When a snow plow's blade hits something it folds forward, and two extension springs pull it back. We need the member on the blade that holds the upper ends of both springs, one a year.

Measure from the blade's centre line. Two upright steel ribs, 5 mm thick, stand behind the blade with their outer faces 150 mm either side. They can be holed to suit. The springs are 40 mm across, with hooks of 5 mm wire, and run 178 mm either side of centre, outside the ribs. Each pulls with 186 N at rest and about 670 N with the blade fully folded. The hooks turn on their seat as the blade folds through 75°, and they must not walk sideways. Wet snow and salt get everywhere here.

A single round bar through both ribs serves both springs and keeps the ribs in line. It is 12 mm S235, 386 mm long, welded where it passes the ribs.

The hooks pull 28 mm outside the ribs, so the bar bends most at the rib's face: 670 × 28 / (π × 12³ / 32) = 111 MPa, under half the yield strength. A 10 mm bar would see about 190 MPa, too close for a load that comes with every strike.

Near each end a groove is turned, 6 mm wide and down to 10 mm diameter. It takes the 5 mm wire with little side play, so the hook can turn but not walk. Only 3 mm of bending arm remains at the groove, so the thinner section there does not matter.

The grooves are centred 15 mm from the ends, which leaves a 12 mm shoulder outside each hook.

Against the salt, the bar is painted black after welding. The hooks will rub the paint off in the grooves, so these are greased when the springs go on and again before each winter.

CAD program (CadQuery, mm):

```python
"""Spring bar. It lies along z from one end; the blade's centre line is at z = 193."""

import cadquery as cq

PIN = 12
SPRING_Y = 178
HOOK_GROOVE, HOOK_GROOVE_W, HOOK_END = 10, 6, 15
SPRING_BAR_L = 2 * (SPRING_Y + HOOK_END)
length = SPRING_BAR_L
grooves = [HOOK_END, SPRING_BAR_L - HOOK_END]

bar = cq.Workplane("XY").circle(PIN / 2).extrude(length)
for z in grooves:
    groove = (
        cq.Workplane("XY", origin=(0, 0, z - HOOK_GROOVE_W / 2))
        .circle(PIN)
        .circle(HOOK_GROOVE / 2)
        .extrude(HOOK_GROOVE_W)
    )
    bar = bar.cut(groove)

result = bar
```
